This housing is the elbow of a hanging six-axis arm. It joins the elbow axis J3 to the forearm's roll axis J4, which passes 250 from J3, square to it.

From J3, with y along it, x along J4 and z toward J4:
- J3 reducer: seat at y = -48; body 136 across and 24 deep; 16 M6 on 151.
- J3 motor: seat at y = 0; pilot 80; four M6 on 115.
- J4 crossed-roller bearing: 138 outside, from x = 163 to 181; twelve M5 on 125.
- J4 pinion unit: spigot 40 along z, at x = 139.7, y = 30; seat at z = 125.
- Cable conduit: way of 40 along y, at x = 84, z = 126.
- Two M20 x 1.5 stop pins on the reducer's side, 105 from J3, at x = 14, z = 104 and x = 105, z = 9.
- J4 front seal: 115 outside, from x = 195 to 205.
- J4 rear cover: seat at x = 70; pilot 152; eight M4 on 167.
- Oil sight glass and filling nipple: M16 x 1.5 on the motor's side, at x = 104, z = 268 and x = 136, z = 232.

J3 peaks at 1,250 N m; J1, which swings the arm sideways, peaks at 2,450 N m. The J4 gears, 124 across, run in an oil bath. Keep it light: J2 carries it. 60 a year.

Two gear rooms at right angles, low weight and 60 a year point to a sand casting in A356, with one core for each room. It is drawn along y, both ways from the J4 axis, with 1.2 degrees of draft, and milled from five sides.

The J4 room is 154 inside an octagon of 168 across flats, so about 7 of wall holds the oil. The bearing seat is bored from the back, in line with the front seal's seat, so that the seal's lip bears evenly all round.

A web joins the J4 barrel to the J3 boss. The stop pins need it deep: at 1,250 N m each sees 1,250 / 0.105 = 12 kN, so their blind threads run 33 into about 45 of metal. The conduit's hole weakens the web just where sideways swings bend it. A gusset on the motor's side therefore ties the web to the barrel past that hole. Sight glass and filling nipple have bores in the barrel's side.

The model, in CadQuery:

```python
"""Elbow housing."""

import math
import cadquery as cq

WAYS = {"+X": (1, 0, 0), "-X": (-1, 0, 0), "+Y": (0, 1, 0), "-Y": (0, -1, 0), "+Z": (0, 0, 1), "-Z": (0, 0, -1)}


def spin(angle):
    return cq.Location((0, 0, 0), (0, 0, 1), angle)


def at(x=0, y=0, z=0, way="+Z", turn=0):
    """A place whose z points that way; its x is the piece's X (Y, if it points along X), turned by turn."""
    return cq.Location(cq.Plane((x, y, z), (0, 1, 0) if way[1] == "X" else (1, 0, 0), WAYS[way])) * spin(turn)


def up(place, height):
    return place * cq.Location((0, 0, height))


def circle_of(place, circle, count, start=0):
    return [place * spin(start + 360 * k / count) * cq.Location((circle / 2, 0, 0)) for k in range(count)]


PITCH = {3: 0.5, 4: 0.7, 5: 0.8, 6: 1, 8: 1.25, 10: 1.5, 12: 1.75, 16: 2}  # ISO 261
SMALL_PLUG, SMALL_PLUG_PITCH = 10, 1
LARGE_PLUG = 16
SHEET = 2.28
DRAFT = 1.2
STOCK = 3
LEAD_IN = 0.5
PLAY = 0.04
MARK_D, MARK_DEEP = 3, 2  # zero marks: a gauge's two pins drop into a pair of them when the joint stands at 0
J4_OFFSET = 250
J3_RANGE = (-173, 80)
STOP_D = 22
STOP_COLLAR = 30
BUFFER_D = 30
STOP_THREAD = 20
STOP_PITCH = 1.5
STOP_STUD = 30
OVERTRAVEL = 0.5
MOTOR_FLANGE, MOTOR_PILOT, MOTOR_CIRCLE, MOTOR_SCREW = 11, 80, 115, 6
REDUCER_FLANGE_T, REDUCER_BODY, REDUCER_BODY_L = 18, 136, 24
REDUCER_CIRCLE, REDUCER_SCREW, REDUCER_COUNT = 151, 6, 16
BEARING_BORE, BEARING_OD, BEARING_W = 68, 138, 18
BEARING_CIRCLE, BEARING_SCREW, BEARING_COUNT = 125, 5, 12
SEAL_OD, SEAL_W = 115, 10
FITTING_D = 54
FITTING_BORE = 40
FITTING_W = 84

# Bolts are (seats, size, length, grip)
# seats: under each head, z out of the work; grip: from there to the tapped face
FITTING_SCREWS = (circle_of(at(z=5), 66, 2), 5, 16, 5)


def stop_at(face, radius, end):
    """The fixed pin on face that a buffered one meets just past that end of its range; angles count from y toward x."""
    apart = 2 * math.degrees(math.asin((STOP_D + BUFFER_D) / 4 / radius))
    return face * spin(-end - math.copysign(apart + OVERTRAVEL, end)) * cq.Location((0, radius, 0))


J3_STOP_R = 105
DRIVE_TOP = 93
MESH_GAP = 0.3
HYPOID_OFFSET, HYPOID_HEAD_D, HYPOID_BACK = 30, 16, 64  # back: from the ring's axis to the pinion's collar
J3_SEAT, J3_BOSS = -48, 174
J3_CASE, J3_MOTOR = at(0, J3_SEAT, 0, "-Y"), at(0, 0, 0, "+Y", 180)
ELBOW_MOTOR_SCREWS = (circle_of(at(z=MOTOR_FLANGE), MOTOR_CIRCLE, 4, 45), MOTOR_SCREW, 20, MOTOR_FLANGE)
J3_CASE_SCREWS = (circle_of(at(z=REDUCER_FLANGE_T), REDUCER_CIRCLE, REDUCER_COUNT), REDUCER_SCREW, 30, REDUCER_FLANGE_T)
WEB = [(-66, 40), (70, -20), (126, -14, 18), (126, 28, 16), (88, 52, 10), (88, 82, 10), (126, 100, 10), (126, 200), (74, 200), (74, 162, 4), (22, 160, 30), (-58, 104, 16)]
WEB_Y, WEB_POCKET = (-43, 5), [(-44, 92, 3), (-8, 98, 3), (-8, 128, 3)]
GUSSET = (26, 60, 148)
J4_BACK, J4_WAIST, J4_FRONT, J4_FLATS, J4_NOSE_FLATS = 70, 156, 205, 168, 148
J4_ROOM, J4_COVER_PILOT, J4_BEARING_X, J4_RING_T, J4_THROAT = 154, 152, 163, 15, 100
J4_AXIS = at(0, 0, J4_OFFSET, "+X")
J4_RING_X = J4_BEARING_X - J4_RING_T
J4_DRIVE_Z = J4_OFFSET - HYPOID_BACK
J4_DRIVE = at(J4_RING_X - MESH_GAP - HYPOID_HEAD_D / 2, HYPOID_OFFSET, J4_DRIVE_Z, "-Z", -90)
SPIGOT_D = 40
SPIGOT_L = 61
NECK = (97, 192, -24, 87)
NECK_Z = J4_DRIVE_Z - SPIGOT_L
J4_BLOCK_SCREWS = ([at(x, y, DRIVE_TOP) for x in (-16, 40) for y in (-32.5, 32.5)], 5, 40, DRIVE_TOP - SPIGOT_L)
J4_OUTER_SCREWS = (circle_of(at(J4_BEARING_X + 6, 0, J4_OFFSET, "-X"), BEARING_CIRCLE, BEARING_COUNT), BEARING_SCREW, 20, BEARING_W - 6)
J4_COVER_SCREWS = (circle_of(at(J4_BACK - 5, 0, J4_OFFSET, "-X"), 167, 8, 22.5), 4, 12, 5)
ELBOW_FITTING = at(84, WEB_Y[0] + STOCK, 126, "-Y")  # it lies in the sector that the upper arm never sweeps
J3_FIXED_STOPS = [stop_at(at(0, WEB_Y[0] + STOCK, 0, "-Y", 180), J3_STOP_R, -end) for end in J3_RANGE]
ELBOW_MARKS = [at(-J3_BOSS / 2, -12, 0, "-X"), at(J4_WAIST - 8, -J4_FLATS / 2, J4_OFFSET, "-Y")]
ELBOW_PLUG = at(0, 0, -60, "+Y")
SIGHT_GLASS, OIL_NIPPLE = at(104, J4_FLATS / 2 - 1, J4_OFFSET + 18, "+Y"), at(136, J4_FLATS / 2 - 1, J4_OFFSET - 18, "+Y", 30)
GUARD_SCREWS = ([at(NECK[1] + SHEET, y, NECK_Z + 14, "+X") for y in (4, 72)], 5, 12, SHEET)


def outline(points):
    """A wire through corners (x, y); a third number rounds that corner."""
    wire = cq.Wire.makePolygon([cq.Vector(p[0], p[1], 0) for p in points], close=True)
    for x, y, *size in points:
        if size and size[0]:
            corner = min(wire.Vertices(), key=lambda v: math.hypot(v.X - x, v.Y - y))
            wire = wire.fillet2D(size[0], [corner])
    return wire


def oblong(x0, x1, y0, y1, corner=0):
    return [(x0, y0, corner), (x1, y0, corner), (x1, y1, corner), (x0, y1, corner)]


def centred(width, height, corner=0):
    return oblong(-width / 2, width / 2, -height / 2, height / 2, corner)


def prism(points, place, height, taper=0):
    """A prism from place; with a taper it narrows away from there."""
    foot, work = outline(points), cq.Workplane(cq.Plane(place))
    if not taper:
        return work.add(foot.moved(place)).toPending().extrude(height)
    top = foot.offset2D(-abs(height) * math.tan(math.radians(taper)), "intersection")[0]
    return work.newObject([foot.moved(place), top.moved(up(place, height))]).toPending().loft(ruled=True)


def drafted(points, place, below, above):
    """A prism that is widest at the parting plane and tapers from it both ways."""
    return prism(points, place, above, DRAFT).union(prism(points, place, -below, DRAFT))


def turned(profile, place=at()):
    """A body of revolution about z through corners (diameter, z)."""
    upright = place * cq.Location((0, 0, 0), (1, 0, 0), 90)
    wire = outline([(d / 2, *rest) for d, *rest in profile]).moved(upright)
    return cq.Workplane(cq.Plane(upright)).add(wire).toPending().revolve(360, (0, 0, 0), (0, 1, 0))


def block(x0, x1, y0, y1, z0, z1):
    return cq.Workplane(origin=(x0, y0, z0)).box(x1 - x0, y1 - y0, z1 - z0, centered=False)


def sink(places, profile):
    """Round tools of that profile, one at each place."""
    tool = turned(profile).val()
    return cq.Workplane(obj=cq.Compound.makeCompound([tool.moved(place) for place in places]))


def bore(places, d, depth, lead=0, over=0):
    """Flat-bottomed holes down from each place, with a lead-in chamfer; over: how far the tool comes from above."""
    return sink(places, [(0, over), *([(d + 2 * lead, 0), (d, -lead)] if lead else [(d, over)]), (d, -depth), (0, -depth)])


def roof(place, size=700):
    """What lies above place; the face that it leaves is drafted both ways from the parting line, its x axis."""
    drop = size / 2 * math.tan(math.radians(DRAFT))
    return prism([(0, 0), (size / 2, -drop), (size / 2, 40), (-size / 2, 40), (-size / 2, -drop)], place * at(x=-size / 2, way="+X"), size)


def thread_holes(places, size, depth, pitch=None, drilled=None):
    """Tapped holes, with the core drill's run-out and point."""
    pitch = pitch or PITCH[size]
    core, drilled = round(size - pitch + 0.01, 1), drilled or depth + 2 * pitch + 0.5
    return sink(places, [(0, 0), (size, 0), (size, -depth), (core, -depth), (core, -drilled), (0, -drilled - 0.3 * core)])


def tapped(bolts, place=at()):
    seats, size, length, grip = bolts
    faces = [up(place * seat, -grip) for seat in seats]
    return thread_holes(faces, size, math.ceil(length - grip + 1.6 * PITCH[size]))


def zero_marks(places):
    return sink(places, [(0, 1), (MARK_D, 1), (MARK_D, -MARK_DEEP), (0, -MARK_DEEP - 0.3 * MARK_D)])


def octagon(flats, corner=0):
    """Eight sides about the origin."""
    r = flats / 2 / math.cos(math.pi / 8)
    return [(r * math.cos(math.radians(22.5 + 45 * k)), r * math.sin(math.radians(22.5 + 45 * k)), corner) for k in range(8)]


def lean(height):
    return height * math.tan(math.radians(DRAFT))


def boss(place, d, below, above, corner=3):
    """A round boss along z that tapers both ways from the parting plane."""
    return turned([(0, -below), (d - 2 * lean(below), -below, corner), (d, 0), (d - 2 * lean(above), above, corner if above > 2 * corner else 0), (0, above)], place)


def crowned_octagon(flats):
    """Its top and bottom are drafted from the parting plane."""
    corners, crown = octagon(flats, 8), flats / 2 + lean(flats * 0.21)
    return [*corners[:2], (0, crown), *corners[2:6], (0, -crown), *corners[6:]]


def elbow_skin():
    """It is drawn from the sand along y, both ways from the J4 axis."""
    side, (foot, high, under) = at(way="-Y"), GUSSET
    sections = [
        outline(crowned_octagon(flats)).moved(up(J4_AXIS, x))
        for x, flats in ((J4_BACK - 5, J4_FLATS), (J4_WAIST, J4_FLATS), (J4_FRONT + 5, J4_NOSE_FLATS - 2))
    ]
    gusset = (
        drafted(WEB, side, high + 1, 1)
        .intersect(drafted(oblong(0, NECK[1], under, J4_OFFSET), side, high + 1, 1))
        .intersect(prism([(foot, 0), (NECK[0] + 2, 0), (NECK[0] + 2, high)], at(), J4_OFFSET))
    )
    return (
        cq.Workplane()
        .newObject(sections)
        .toPending()
        .loft(ruled=True)
        .cut(roof(at(J4_BACK - 4, 0, J4_OFFSET, "-X", 90)))
        .cut(roof(at(J4_FRONT + 4, 0, J4_OFFSET, "+X", 90)))
        .union(drafted(WEB, side, WEB_Y[1], -WEB_Y[0]))
        # lets the boring head pass to the pinion's bore
        .cut(prism([(128, -0.6), (128, WEB_Y[1] + 0.2), (116, WEB_Y[1] + 0.2)], at(z=-30), NECK_Z + 40))
        .union(drafted(oblong(NECK[0], NECK[1] + 4, NECK_Z - 4, J4_OFFSET - 40, 8), side, NECK[3], -NECK[2]))
        .union(gusset)
        .union(boss(at(way="+Y"), J3_BOSS, STOCK - J3_SEAT, STOCK))
        .cut(prism(WEB_POCKET, at(0, WEB_Y[0] - 1, 0, "-Y"), -16, 5))
    )


def elbow_rooms():
    """The J4 gear room, and the J3 reducer's room."""
    seat, throat = BEARING_OD - 2 * STOCK, J4_THROAT
    gears = turned([(0, J4_BACK - 5), (J4_COVER_PILOT - 5, J4_BACK - 5), (J4_COVER_PILOT - 5, J4_BACK + 8), (J4_ROOM, J4_BACK + 11.5), (J4_ROOM, J4_WAIST - 2), (seat, J4_BEARING_X), (seat, J4_BEARING_X + BEARING_W - 2), (throat, J4_BEARING_X + BEARING_W - 2), (throat, J4_FRONT + 5), (0, J4_FRONT + 5)], J4_AXIS)
    floor, pilot = -REDUCER_BODY_L - 2, MOTOR_PILOT - 2 * STOCK
    reducer = turned([(0, J3_SEAT - 4), (pilot, J3_SEAT - 4), (pilot, floor + 2), (REDUCER_BODY - 2 * STOCK, floor + 2, 3), (REDUCER_BODY - 2 * STOCK, 4), (0, 4)], J3_CASE)
    return gears, reducer


def make_elbow_housing():
    back, front = at(J4_BACK, 0, J4_OFFSET, "-X"), up(J4_AXIS, J4_FRONT)
    gears, reducer = elbow_rooms()
    elbow = elbow_skin().cut(gears).cut(reducer)
    elbow = (
        elbow.cut(bore([J3_CASE], J3_BOSS + 2, 0, over=4))
        .cut(bore([J3_CASE], REDUCER_BODY, REDUCER_BODY_L + 2, LEAD_IN))
        .cut(tapped(J3_CASE_SCREWS, J3_CASE))
        .cut(prism(centred(FITTING_W + 4, FITTING_D + 4, 10), ELBOW_FITTING, 4))
        .cut(bore([ELBOW_FITTING], FITTING_BORE, 47, LEAD_IN))
        .cut(bore(J3_FIXED_STOPS, STOP_COLLAR + 2, 0, over=4))
        .cut(thread_holes(J3_FIXED_STOPS, STOP_THREAD, STOP_STUD + 3, STOP_PITCH))
        .cut(zero_marks(ELBOW_MARKS))
        .cut(tapped(FITTING_SCREWS, ELBOW_FITTING))
        .cut(bore([J3_MOTOR], J3_BOSS + 2, 0, over=7))
        .cut(bore([J3_MOTOR], MOTOR_PILOT, -J3_SEAT, LEAD_IN))
        .cut(tapped(ELBOW_MOTOR_SCREWS, J3_MOTOR))
        .cut(thread_holes([ELBOW_PLUG], SMALL_PLUG, 10, SMALL_PLUG_PITCH, 24))
        .cut(bore([SIGHT_GLASS, OIL_NIPPLE], 24, 0, over=3))
        .cut(bore([SIGHT_GLASS, OIL_NIPPLE], LARGE_PLUG, 15))
    )
    elbow = (
        elbow.cut(prism(octagon(J4_FLATS + 4), back, 6))
        .cut(bore([back], J4_COVER_PILOT, 12, LEAD_IN))
        .cut(bore([up(back, J4_BACK - J4_WAIST)], BEARING_OD + PLAY, J4_BEARING_X + BEARING_W - J4_WAIST))
        # clears the turning ring
        .cut(bore([up(back, J4_BACK - J4_BEARING_X - BEARING_W)], (BEARING_BORE + BEARING_OD) / 2 + 9, 1))
        .cut(tapped(J4_OUTER_SCREWS))
        .cut(tapped(J4_COVER_SCREWS))
        .cut(prism(centred(170, 170), front, 6))
        .cut(bore([front], SEAL_OD, SEAL_W, LEAD_IN))
    )
    return (
        elbow.cut(block(NECK[0] - 2, NECK[1] + 6, WEB_Y[1] + 0.5, NECK[3] + 1, NECK_Z - 6, NECK_Z))
        .cut(block(NECK[1], NECK[1] + 6, NECK[2] - 1, NECK[3] + 1, NECK_Z - 6, NECK_Z + 26))
        .cut(bore([up(J4_DRIVE, SPIGOT_L)], SPIGOT_D, SPIGOT_L + 6, LEAD_IN))
        .cut(tapped(J4_BLOCK_SCREWS, J4_DRIVE))
        .cut(tapped(GUARD_SCREWS))
    )


result = make_elbow_housing()
```
